A table leg swings out under a raised leaf on an arm that turns about an upright 11.95 mm pin; measured from the pin's axis and the level of the leg's top, steel plates lie 2 mm and 64.5 mm down, a steel wall stands 41 mm behind the axis, and two plastic bushes (bore 12, body 14 × 14, flange 20 × 1 mm) must sit on the pin in the arm's upper and lower edges. The leg's inner edge starts 180 mm out and leans outwards by 12.7°, with a recess 4 mm deep and 127.5 mm long that ends in a 7 mm radius, and a round-ended mortise 12 × 70 × 46 mm centred 55 mm down the edge. The arm bears 150 N m at the pin in dry and damp rooms, carries a 6 × 3 mm magnet 156 mm out and 16 mm down that meets a steel stop, and is needed 4,000 times a year.

The arm is routed from 28 mm oak, with its grain running out towards the leg. Between the plates there is 62.5 mm. An arm 58.7 mm deep with two 1 mm bush flanges leaves 0.3 mm above and 1.5 mm below, and the lower gap takes the 0.9 mm that the oak may swell.

The bush seats are reamed to 13.9 mm in one pass right through, so they line up and grip the bushes. At that bore the section is weakest: 150 N m over 14.1 × 58.7²/6 mm³ is about 19 MPa, which oak bears.

The heel runs 35 mm past the axis. Its corners swing at 38 mm and clear the steel wall.

At the leg, the lower edge curves down at 80 mm radius and fills the long recess, so the curve has no feather edge. A round-ended tenon, 45 mm long, takes the glue. The magnet sits 0.2 mm below the face, in a 3.2 mm hole.

The part in CadQuery (millimetres):

```python
"""Gate rail."""

from math import cos, radians, sin, sqrt, tan
import cadquery as cq

INSIDE_R = 7  # routed inside corners
FRAME_T = 28
SPLAY = 12.7  # of a leg's inner edge
EASE = 2
RAIL_DEPTH = 62  # below the legs' tops
ARCH_R = 80
HOUSING = 4  # the rail is let into the leg, so that its arch has no feather edge
GATE_REACH = 180  # to a leg's top, from the gate's pivot
TENON_T, TENON_W, TENON_L, TENON_AT = 12, 70, 45, 55  # its middle lies so far down the joint
TENON_FIT = 0.1
HEEL = 35  # of a gate rail, behind its pivot
GATE_GAP = 3  # over a leg
PLAY_OVER = 0.3
BUSH_T = 1
BUSH_SEAT = 13.9  # reamed through both seats in one pass
SHEET_T = 5
TAB_AT = 156
MAGNET_BORE = 6.1
MAGNET_DEPTH = 3.2
MAGNET_BELOW = 16
SIN, COS = sin(radians(SPLAY)), cos(radians(SPLAY))
ARCH_TAN = tan(radians(90 - SPLAY) / 2)
JOINT_L = RAIL_DEPTH / COS + ARCH_R * ARCH_TAN
JOINT_FLAT = JOINT_L - sqrt(INSIDE_R**2 - (INSIDE_R - HOUSING) ** 2)
GATE_DROP = SHEET_T + PLAY_OVER + BUSH_T - GATE_GAP  # of a gate rail's top, below its leg's


def rail_arm(heel, reach, rise):
    """A rail from x = heel to its tenon; its upper edge lies `rise` above the leg's top."""
    def on_leg(along, across):
        return (reach + along * SIN + across * COS, across * SIN - along * COS)

    spring = (reach + RAIL_DEPTH * SIN / COS - ARCH_R * ARCH_TAN, -RAIL_DEPTH)
    tip, corner, shoulder = on_leg(JOINT_L, 0), on_leg(JOINT_L, HOUSING), on_leg(JOINT_FLAT, HOUSING)
    top = on_leg((HOUSING * SIN - rise) / COS, HOUSING)
    arm = (
        cq.Workplane("XY")
        .moveTo(*tip)
        .lineTo(*corner)
        .lineTo(*top)
        .lineTo(heel, rise)
        .lineTo(heel, -RAIL_DEPTH)
        .lineTo(*spring)
        .radiusArc(tip, ARCH_R)
        .close()
        .extrude(FRAME_T / 2, both=True)
    )
    arm = arm.edges("|X").edges("<Y").add(arm.edges("%CIRCLE")).fillet(EASE)

    # the horn's tip fits the routed end of the housing
    horn = (
        cq.Workplane("XY")
        .moveTo(*tip)
        .lineTo(*on_leg(JOINT_L + HOUSING, 0))
        .lineTo(*on_leg(JOINT_L, 2 * HOUSING))
        .lineTo(*shoulder)
        .radiusArc(tip, INSIDE_R)
        .close()
        .extrude(FRAME_T, both=True)
    )
    joint = cq.Plane(
        origin=(*on_leg(TENON_AT, HOUSING), 0), xDir=(SIN, -COS, 0), normal=(COS, SIN, 0)
    )
    tenon = (
        cq.Workplane(joint)
        .slot2D(TENON_W - TENON_FIT, TENON_T - TENON_FIT)
        .extrude(TENON_L)
    )
    return arm.cut(horn).union(tenon)


bush_seat = (
    cq.Workplane("XZ", origin=(0, -GATE_DROP, 0))
    .circle(BUSH_SEAT / 2)
    .extrude(RAIL_DEPTH)
)
magnet = (
    cq.Workplane("XY", origin=(TAB_AT, -MAGNET_BELOW, FRAME_T / 2))
    .circle(MAGNET_BORE / 2)
    .extrude(-MAGNET_DEPTH)
)
rail = rail_arm(-HEEL, GATE_REACH, -GATE_DROP).cut(bush_seat).cut(magnet)

result = rail
```
